A walking toy stands on this foot between steps and rocks back on its rear edge during them. It is pushed by hand on to a tab 5 mm long fore and aft and 2.5 mm thick, which reaches 8.5 mm down from the case's underside; that underside lies 11.25 mm below an axle whose discs dip to 28 mm below it, and each turn should lift the toy about 4 mm. The discs' inner faces stand 31.7 mm to either side, the rear edge should bear at least 20 mm behind the tab's middle so that the toy does not tip, and a child's push puts 10 N upward on it; 200,000 a year, for dry desks.

A lift of about 4 mm puts the sole near 24 mm below the axle. Paddles 9.5 mm high, centred 19 mm below it, put it at 23.75 mm.

There are eight paddles, and one points straight back as the heel, bearing 24.6 mm behind the tab. Turned half round on the tab, the foot works just as well. The 53.5 mm rim leaves 4.95 mm to each disc.

Polypropylene bends rather than breaks. A single spoke, 4 mm wide and 2.2 mm thick, would see 10 x 18.1/3.23 = 56 MPa, too much for it, so the rim ties all eight together. The shared stress is still to be tested. The spokes keep their thickness until they are inside the paddles.

The socket is 6.15 mm deep and has no draft, so the tab bears over its full depth. Four small ribs, which the tab crushes, take up the slack across its thickness. They don't help a tab that comes out large, so the socket is 5.1 by 2.6 mm, 0.1 mm more than the tab each way: at 5 by 2.55 mm it would leave no play fore and aft and only 0.05 mm across, and ordinary moulding scatter could stop a push by hand. The ribs' tips stand 2.36 mm apart, and so still grip a tab that comes out 0.1 mm thin. Fore and aft the play stays, and can let the heel give by about 24.6 x 0.1/6.15 = 0.4 mm, little beside the lift of 4 mm. The windows between the spokes save material.

The model, in CadQuery:

```python
"""Foot. A paddle wheel with a ridged rim; z = 0 is the middle of its web."""

import cadquery as cq
from math import asin, atan2, cos, degrees, radians, sin

LEAD_IN = 0.3
CASE_W = 22.5
CASE_BOTTOM = -CASE_W / 2
TAB_W = 5
TAB_T = 2.5
TAB_R = 0.5
TAB_L = 8.5
SOCKET_PLAY = 0.1  # the socket is this much larger than the tab, both ways, so that moulding scatter can't jam it
LAND_RAMP = 0.5
FOOT_Z, FOOT_D, FOOT_T, FOOT_RIDGES, RIDGE_DEPTH = -19, 53.5, 1.5, 150, 0.25
PADDLES, PADDLE_IN, PADDLE_OUT, PADDLE_H, PADDLE_T, PADDLE_R = 8, 10, 25.4, 9.5, 1.5, 0.8  # one paddle points straight back: it is the heel
SPOKE_T, FOOT_CENTRE_R, WINDOW_OUT = 2.2, 6.5, 18.5
SPOKE_W, SPOKE_OUT = 4, PADDLE_IN + 2  # a spoke keeps its thickness over its whole width until it is inside its paddle
FOOT_SLOT_R, FOOT_SLOT, FOOT_HOLE_ANGLE = 22.3, (2.2, 5.6), 13
FOOT_HUB_D, FOOT_HUB_H, FOOT_HUB_LOW, FOOT_BOSS_D, FOOT_BOSS_H = 6.7, 5.4, 2, 4.2, 4.5
SOCKET_FLOOR, SOCKET_LEAD = CASE_BOTTOM - TAB_L - FOOT_Z, 0.15
CRUSH, CRUSH_R, CRUSH_L, CRUSH_PITCH = 0.07, 0.4, 5, 3  # ribs in the socket, which take a push of about 25 N
KIT_HOLE = 2


def level(z):
    return cq.Workplane("XY", origin=(0, 0, z))


def around(body, start_angle=0):
    """Copies of a body, one per paddle, turned about the wheel's axis."""
    return (
        cq.Workplane("XY")
        .polarArray(0, start_angle, 360, PADDLES)
        .eachpoint(lambda loc: body.val().moved(loc))
    )


def tab_socket():
    """Takes the gear case's tab down to the foot's web, without draft or undercut; the tab crushes four ribs."""
    rib = (
        cq.Workplane("XZ", origin=(0, 0, SOCKET_FLOOR))
        .polyline([(0, 0), (CRUSH_R, 0), (CRUSH_R, CRUSH_L - LAND_RAMP), (CRUSH_R / 2, CRUSH_L), (0, CRUSH_L)])
        .close()
        .revolve(360, (0, 0), (0, 1))
    )
    ribs = (
        cq.Workplane("XY")
        .rarray(CRUSH_PITCH, TAB_T + 2 * (CRUSH_R - CRUSH), 2, 2)
        .eachpoint(lambda loc: rib.val().moved(loc))
    )
    outline = cq.Sketch().rect(TAB_W + SOCKET_PLAY, TAB_T + SOCKET_PLAY).vertices().fillet(TAB_R)
    lead = (
        level(FOOT_HUB_H - LEAD_IN)
        .placeSketch(outline)
        .extrude(LEAD_IN, taper=-degrees(atan2(SOCKET_LEAD, LEAD_IN)))
    )
    return (
        level(SOCKET_FLOOR)
        .placeSketch(outline)
        .extrude(FOOT_HUB_H - SOCKET_FLOOR - LEAD_IN)
        .union(lead)
        .cut(ribs)
    )


half = 180 / PADDLES


def window_corner(r, side):
    """Where the edge of a spoke meets the circle of radius r."""
    angle = side * (radians(half) - asin(SPOKE_W / 2 / r))
    return (r * cos(angle), r * sin(angle))


window_in = FOOT_CENTRE_R + 0.5
window = (
    level(-FOOT_T / 2)
    .moveTo(*window_corner(window_in, -1))
    .lineTo(*window_corner(WINDOW_OUT, -1))
    .threePointArc((WINDOW_OUT, 0), window_corner(WINDOW_OUT, 1))
    .lineTo(*window_corner(window_in, 1))
    .threePointArc((window_in, 0), window_corner(window_in, -1))
    .close()
    .extrude(FOOT_T)
    .edges("|Z")
    .fillet(0.8)
)

paddle = (
    cq.Workplane("XY")
    .center((PADDLE_IN + PADDLE_OUT) / 2, 0)
    .rect(PADDLE_OUT - PADDLE_IN, PADDLE_T)
    .extrude(PADDLE_H / 2, taper=1)
    .faces(">Z")
    .edges("|Y")
    .fillet(PADDLE_R)
    .edges()
    .filter(lambda e: e.Center().z > 0.1 and abs(e.Center().y) > 0.1)
    .fillet(0.4)
)
paddle = paddle.union(paddle.mirror("XY"))

# web with its ridged rim, windows, slots and holes
rim = []
for k in range(2 * FOOT_RIDGES):
    r = FOOT_D / 2 - RIDGE_DEPTH * (k % 2)
    angle = radians(180 * k / FOOT_RIDGES)
    rim.append((r * cos(angle), r * sin(angle)))
slot = (
    level(-FOOT_T / 2)
    .center(FOOT_SLOT_R, 0)
    .rect(*FOOT_SLOT)
    .extrude(FOOT_T)
    .edges("|Z")
    .fillet(0.3)
)
foot = (
    level(-FOOT_T / 2)
    .polyline(rim)
    .close()
    .extrude(FOOT_T)
    .cut(around(window, half))
    .cut(around(slot, half))
)
for side in (1, -1):
    foot = foot.cut(
        level(-FOOT_T / 2)
        .polarArray(FOOT_SLOT_R, half + side * FOOT_HOLE_ANGLE, 360, PADDLES)
        .circle(KIT_HOLE / 2)
        .extrude(FOOT_T)
    )

# centre, spokes and paddles
spoke = cq.Workplane("XY").box(SPOKE_OUT, SPOKE_W, SPOKE_T, centered=(False, True, True))
foot = (
    foot.union(level(-SPOKE_T / 2).circle(FOOT_CENTRE_R).extrude(SPOKE_T))
    .union(around(spoke))
    .union(around(paddle))
)

# hub above and below the web, and the boss under it
hub = (
    cq.Workplane("XZ")
    .polyline(
        [
            (0, -FOOT_BOSS_H),
            (FOOT_BOSS_D / 2, -FOOT_BOSS_H),
            (FOOT_BOSS_D / 2 + 0.06 * (1 - FOOT_HUB_LOW / FOOT_BOSS_H), -FOOT_HUB_LOW),
            (FOOT_HUB_D / 2, -FOOT_HUB_LOW),
            (FOOT_HUB_D / 2 + 0.06, 0),
            (FOOT_HUB_D / 2, FOOT_HUB_H),
            (0, FOOT_HUB_H),
        ]
    )
    .close()
    .revolve(360, (0, 0), (0, 1))
)

result = (
    foot.union(hub)
    .cut(tab_socket())
    .cut(level(-FOOT_HUB_H).circle(KIT_HOLE / 2).extrude(2 * FOOT_HUB_H))
)
```
